At each corner of a rover, this part joins the steering housing to two links of the suspension. Distances are outward from the steering column's axis, and heights from the level of the rocker's pivot, 266 mm above the ground. The housing offers a flat seat at 30 mm, in a notch 22.1 mm wide between heights 2 and 56, with two M6 threads at heights 29 and 47. The notch has sides only at the housing's two lips, at heights 2 to 6 and 32 to 36. The threads are 10 mm long and open into the bore, where the column turns 1 mm beyond the lower one and 5 mm beyond the upper. The links are 12 mm thick and are clamped by M8 bolts at 58 mm, at heights 40 and -14; their eyes have radii of 10 and 11 mm. A strut's eye lies against the outside at the lower bolt. The wheels bring 250 N upward on the column's axis and 200 N of traction at the ground. Four are needed a year, for use in grit and rain.

Traction acts far below the bolts, so it rules. About the lower bolt it gives 200 × 0.252 = 50 Nm, and the upward load adds 14.5. Over the 54 mm between the bolts that is about 1.2 kN in the upper link.

I mill the fork from a block of 6061-T6, 22 mm thick, so it fits the housing's notch with 0.1 mm to spare and can't twist on its screws. A slot of 12.1 mm takes the links and leaves ears of 4.95 mm. They need to bend only 0.1 mm in all before the bolts clamp.

The slot ends 10 mm from the seat. Two M6 cap screws, 20 mm long, pass through this back wall with their heads inside the slot. They fill the housing's 10 mm of thread; screws of 25 mm would strike the column. The heads end at 46 mm and the upper link's eye begins at 48, so both fit. I estimate at most about 3 kN in a screw. Between the two knuckles the ears are hollowed, where they carry little.

The model, in build123d:

```python
"""Fork. Joins a steering housing to the rocker's links; x from the column, z from the rocker's pivot."""

import math
from build123d import *

WHEELBASE = 820
CLEAR = {2: 2.4, 2.5: 2.9, 3: 3.4, 4: 4.5, 5: 5.5, 6: 6.6, 8: 8.2}
CAP_Z = (322, 358)
FORK_SEAT, FORK_ROOT, FORK_PIN, FORK_SCREW_Z = 30, 40, 58, (295, 313)
PIVOT_Z, LINK_T, FORK_W, KNUCKLE_R = 266, 12, 22, 12
UPPER_OUT, LOWER_OUT = (WHEELBASE / 2 - FORK_PIN, 40), (WHEELBASE / 2 - FORK_PIN, -14)
FORK_WAIST = (60, 14, -13)
KNUCKLE_SLOT = LINK_T + 0.1
X, Y, Z = Vector(1, 0, 0), Vector(0, 1, 0), Vector(0, 0, 1)
UNDER = (Align.CENTER, Align.CENTER, Align.MAX)


def polar(r, degrees):
    return r * math.cos(math.radians(degrees)), r * math.sin(math.radians(degrees))


def facing(way, x=0, y=0, z=0, across=None):
    """The plane through a point that looks along way; an upright one has its y upward."""
    way = Vector(way)
    if across is None:
        across = X if abs(way.Z) > 0.99 else Z.cross(way)
    return Plane((x, y, z), x_dir=across, z_dir=way)


def spots(plane, points, flip=False):
    """Places on a plane, looking out of it, or into it if flipped."""
    return [plane.location * Pos(*point) * Rot(180 * flip, 0, 0) for point in points]


def drill(plane, points, d, depth, flip=False):
    with Locations(*spots(plane, points, flip)):
        Cylinder(d / 2, depth, align=UNDER, mode=Mode.SUBTRACT)


def block(xs, ys, zs, mode=Mode.ADD):
    with Locations((sum(xs) / 2, sum(ys) / 2, sum(zs) / 2)):
        Box(abs(xs[1] - xs[0]), abs(ys[1] - ys[0]), abs(zs[1] - zs[0]), mode=mode)


def both(size, middle=0):
    return middle - size / 2, middle + size / 2


def lobes(*circles):
    """The outline that a band takes anticlockwise round circles (x, y, r); a negative r is a hollow."""
    def normal(a, b):
        return math.degrees(math.atan2(b[1] - a[1], b[0] - a[0]) - math.acos((a[2] - b[2]) / math.dist(a[:2], b[:2])))

    def on(circle, angle):
        return Vector(circle[:2]) + Vector(polar(circle[2], angle))

    with BuildSketch() as sketch:
        with BuildLine():
            for before, here, after in zip(circles[-1:] + circles, circles, circles[1:] + circles[:1]):
                come, go = normal(before, here), normal(here, after)
                sweep_angle = (go - come) % 360 - (360 if here[2] < 0 else 0)
                ThreePointArc(on(here, come), on(here, come + sweep_angle / 2), on(here, go))
                Line(on(here, go), on(after, go))
        make_face()
    return sketch.face()


low, high = LOWER_OUT[1], UPPER_OUT[1]
crown = CAP_Z[0] - PIVOT_Z - 1
side = lobes((FORK_PIN, low, KNUCKLE_R), FORK_WAIST, (FORK_PIN, crown - KNUCKLE_R, KNUCKLE_R), (FORK_SEAT + 2, crown - 2, 2),
             (FORK_SEAT + 8, low + 10, 8))
with BuildPart() as part:
    extrude(Plane.XZ * side, FORK_W / 2, both=True)
    block((FORK_ROOT, 2 * FORK_PIN), both(KNUCKLE_SLOT), both(4 * high), Mode.SUBTRACT)
    drill(facing(-Y, y=-FORK_W / 2), [(FORK_PIN, low), (FORK_PIN, high)], CLEAR[8], FORK_W)
    drill(facing(X, FORK_ROOT), [(0, z - PIVOT_Z) for z in FORK_SCREW_Z], CLEAR[6], FORK_ROOT)

result = part.part
```
